- Upper rear shell of a toy spider; 100,000 a year. Glossy, seen from all sides, used indoors.
- Datum: x forward from the waist, y left, z up from the floor, in mm.
- Stands on the chassis's level rim at z = 26, an oval 103 wide that ends at x = -116. A lip inside the rim rises 2 mm and is 99.4 wide outside.
- Four 2.3 mm tapping screws come up from wells that end at z = 56, at (-22, ±30) and (-94.5, ±26.5).
- At x = -9 it meets the head shell, whose collar runs 2.5 mm under it.
- A service lid lies on top, from x = -91 to -9. It has two hooks 5 wide at x = -91, y = ±16.5, and a screw at (-14, 0) in a boss 8.4 across with its foot at z = 82.
- Under the lid, a hand must reach plugs near x = -65 and the motor at x = -45.
- The gearbox inside reaches z = 69, within 22 of the centre line and ahead of x = -60.
- A child may lean on it with 50 N.

A large glossy shell at this volume means injection-moulded ABS, with a polished cavity for the skin. The wall is 1.2 mm. The shape is a full dome, open at its crown and clear of the gearbox, and carries a 50 N push down to the rim; that load still needs a test.

Four bosses, 4.6 across, hang from the roof to z = 56. Their 1.85 mm holes run right up to the skin, which takes out the worst of the thick spot but not all of it. At the roof the boss's own wall is about 1.7 mm, on a skin of 1.2, where about 0.7 is usual under gloss; as drawn, a ring may sink over each boss. Before the mould is made, the roof needs a groove 0.4 deep and 1 wide round each boss inside, and the first shots need a look at the gloss there. The opening under the lid is about 61 × 57 mm. Its sides lean 25° with the skin, so that the edge doesn't run out thin.

Two slots 5.4 wide take the lid's hooks with 0.2 a side, and a pocket 8.6 across seats its boss. The front edge has a small land inside, again to keep it blunt. Everything draws straight up and down, so the mould needs no slides. Three stepped arcs on each flank and a groove at the rear are decoration. The arcs add to the outside, 0.35 a step; over a smooth inside the wall would be 2.25 mm behind the innermost, nearly twice the rest, and the gloss could sink there. So the inside is hollowed by 0.35 behind the middle arc and 0.7 behind the innermost, right down to the rim so that it still draws. That leaves 1.55 mm at most behind the arcs, 0.35 over the rest. The inside steps one arc later than the outside, so that no step thins the wall below 1.2. The lip stands clear of the hollows, and still locates the shell on either side of them.

The model, in CadQuery:

```python
"""Abdomen dome."""

import math
import cadquery as cq

WALL = 1.2
DRAFT, RIB_DRAFT = 1.0, 0.6
LAND = 0.5
GAP = 0.05  # between shells that lie on each other
PILOT = 1.85
BOSS = 4.6
SEAM = 26
MIDDLE_X, REAR, FRONT, HALF, HIGH = -60, 56, 66, 51, 67.5
PLAN, FULL, TOP = (2.05, 2), (2.25, 3.05, 2.65), 86
LEAN = 0.03  # a dome's draft, as a share of its width
ARC_X, ARC_RADII, ARC_STEP = -55, (36, 25.5, 14.5), 0.35
GROOVE_WIDTH, GROOVE_DEPTH, GROOVE_END = 1.1, 0.35, -84
COLLAR_X = -9
LAP = 2.5
SEAM_LEAN = 2  # degrees; this shell's front joint leans half as much
HATCH, HATCH_Z, HATCH_LEAN = (-75, -24, -24, 24), 80, 25  # opening under the back panel; its edge leans with the skin
LOBE = [(-9, 12), (-9, 19), ((-14, 25.5), (-21, 29.5)), (-77, 31.5), ((-85.5, 28), (-91, 21)), (-91, 12)]
SCALE_FRONT = -16
PANEL_SCREW_X = -14
PANEL_BOSS = 8.4
PANEL_SEAT = 82
HOOK_X = LOBE[-1][0] - GAP
HOOK_Y = 16.5
HOOK_WIDE = 5
SADDLE_RISE = 1.6
DOME_SCREWS = [(x, side * y) for x, y in ((-22, 30), (-94.5, 26.5)) for side in (1, -1)]
WELL_TOP = 56


def tan(degrees):
    return math.tan(math.radians(degrees))


def polar(r, degrees):
    return r * math.cos(math.radians(degrees)), r * math.sin(math.radians(degrees))


def ring(grow, k):
    """A dome's level section at the share k of its height."""
    rear, front, half = (
        (size + grow) * (1 - LEAN * k) * (1 - k**n) ** (1 / n) for size, n in zip((REAR, FRONT, HALF), FULL)
    )
    z, points = SEAM + k * (HIGH + grow), []
    for i in range(24):
        c, s = polar(1, 15 * i + 7.5)
        reach, n = (front, PLAN[1]) if c > 0 else (rear, PLAN[0])
        q = (abs(c) ** n + abs(s) ** n) ** (-1 / n)
        points.append(cq.Vector(MIDDLE_X + reach * c * q, half * s * q, z))
    return cq.Wire.assembleEdges([cq.Edge.makeSpline(points, periodic=True, parameters=list(range(25)))])


def dome(grow=0.0):
    """The solid dome, larger all round by grow."""
    n, turns = FULL[2], [polar(1, TOP * i / 11) for i in range(12)]
    rings = [ring(grow, s * (c**n + s**n) ** (-1 / n)) for c, s in turns]
    return cq.Workplane(obj=cq.Solid.makeLoft(rings))


def back_height(x):
    """The height of a dome's skin on the centre line."""
    reach, n = (FRONT, FULL[1]) if x > MIDDLE_X else (REAR, FULL[0])
    low, high = 0, 1
    for _ in range(20):
        k = (low + high) / 2
        low, high = (k, high) if reach * (1 - LEAN * k) * (1 - k**n) ** (1 / n) > abs(x - MIDDLE_X) else (low, k)
    return SEAM + HIGH * k


def post(spot, d, z0, z1, draft):
    """A round post or hole, d across at z0, narrowing by the draft toward z1."""
    long = abs(z1 - z0)
    return cq.Workplane(
        obj=cq.Solid.makeCone(
            d / 2, d / 2 - long * tan(draft), long, cq.Vector(*spot, z0), cq.Vector(0, 0, 1 if z1 > z0 else -1)
        )
    )


def pilot(spot, mouth, floor):
    """A cored hole for a thread-forming screw."""
    return post(spot, PILOT, mouth, floor, RIB_DRAFT)


def flank_disc(radius):
    """A disc across the whole body, which bounds an arc on each flank."""
    return cq.Workplane("XZ", origin=(ARC_X, 60, SEAM - 0.5)).circle(radius).extrude(120)


def ahead_of(x, lean):
    """All that lies ahead of a joint across the body, which leans forward as it rises."""
    return (
        cq.Workplane("XZ", origin=(0, 70, 0))
        .polyline([(x - SEAM * tan(lean), 0), (120, 0), (120, 110), (x + (110 - SEAM) * tan(lean), 110)])
        .close()
        .extrude(140)
    )


def shell_bosses(spots, z):
    """Screw bosses that hang from a shell's roof down to z, cored right up to the skin."""
    roof = dome(-WALL * 0.7)
    bosses = cq.Workplane()
    for spot in spots:
        bosses = bosses.union(post(spot, BOSS, z, 90, -0.5).intersect(roof).cut(pilot(spot, z, 90)))
    return bosses


def hatch():
    x0, x1, y0, y1 = HATCH
    opening = cq.Sketch().rect(x1 - x0, y1 - y0).vertices().fillet(5)
    return (
        cq.Workplane("XY", origin=((x0 + x1) / 2, (y0 + y1) / 2, HATCH_Z - 3))
        .placeSketch(opening)
        .extrude(100 - (HATCH_Z - 3), taper=-HATCH_LEAN)
    )


def collar_arch(grow, reach):
    """A dome's section at a joint across the body, drawn out along X."""
    joint = ahead_of(COLLAR_X, SEAM_LEAN / 2).faces("<X").val()
    section = dome(grow).val().intersect(joint).Faces()[0]
    return cq.Workplane(obj=cq.Solid.extrudeLinear(section, cq.Vector(reach, 0, 0)))


def hook_slots():
    x = HOOK_X - 0.3 + 3
    return (
        cq.Workplane("XY", origin=(0, 0, 72))
        .pushPoints([(x, HOOK_Y), (x, -HOOK_Y)])
        .rect(6, HOOK_WIDE + 0.4)
        .extrude(95 - 72)
    )


def lug_saddle():
    """The skin rises between the panel's lobes to meet its lug."""
    rows = []
    for x, rise, half in (
        (COLLAR_X + 0.3, -0.3, 8),
        (-11.5, 0.5 * SADDLE_RISE, 7),
        (SCALE_FRONT + 1.2, SADDLE_RISE, 6.2),
    ):
        top = back_height(x) + rise
        rows.append(
            cq.Workplane("YZ", origin=(x, 0, 0))
            .moveTo(-half - 3.2, top - 5)
            .lineTo(half + 3.2, top - 5)
            .lineTo(half, top - 0.6)
            .threePointArc((0, top), (-half, top - 0.6))
            .close()
            .val()
        )
    return cq.Workplane(obj=cq.Solid.makeLoft(rows))


def make_abdomen_dome():
    spot = (PANEL_SCREW_X, 0)
    groove = (
        cq.Workplane("XY", origin=(-120, 0, SEAM - 1))
        .box(GROOVE_END + 120, GROOVE_WIDTH, 100 - (SEAM - 1), centered=(False, True, False))
        .cut(dome(-GROOVE_DEPTH))
    )
    panel_boss = (
        post(spot, PANEL_BOSS + 2.2, PANEL_SEAT - WALL, 92, -DRAFT)
        .union(post(spot, BOSS, PANEL_SEAT - 7.5, PANEL_SEAT, -DRAFT))
        .intersect(dome(-WALL / 2))
    )

    shell = dome()
    for step, radius in enumerate(ARC_RADII, 1):  # three stepped arcs on each flank
        shell = shell.union(dome(step * ARC_STEP).intersect(flank_disc(radius)))
    shell = shell.union(lug_saddle()).cut(groove).cut(dome(-WALL))
    for step, radius in enumerate(ARC_RADII[1:], 1):  # the inside steps one arc later, which keeps the wall even; open at the rim, so it draws
        shell = shell.cut(dome(step * ARC_STEP - WALL).intersect(flank_disc(radius)))
    shell = shell.cut(ahead_of(COLLAR_X, SEAM_LEAN / 2)).cut(hatch())
    shell = shell.cut(collar_arch(0.7 * LAND - WALL, -LAP))  # land on the inner front edge
    shell = shell.union(panel_boss).union(shell_bosses(DOME_SCREWS, WELL_TOP))
    return (
        shell.cut(post(spot, PANEL_BOSS + 0.2, PANEL_SEAT, 95, -DRAFT))
        .cut(pilot(spot, PANEL_SEAT + 0.1, PANEL_SEAT - 6.5))
        .cut(hook_slots())
    )


result = make_abdomen_dome()
```
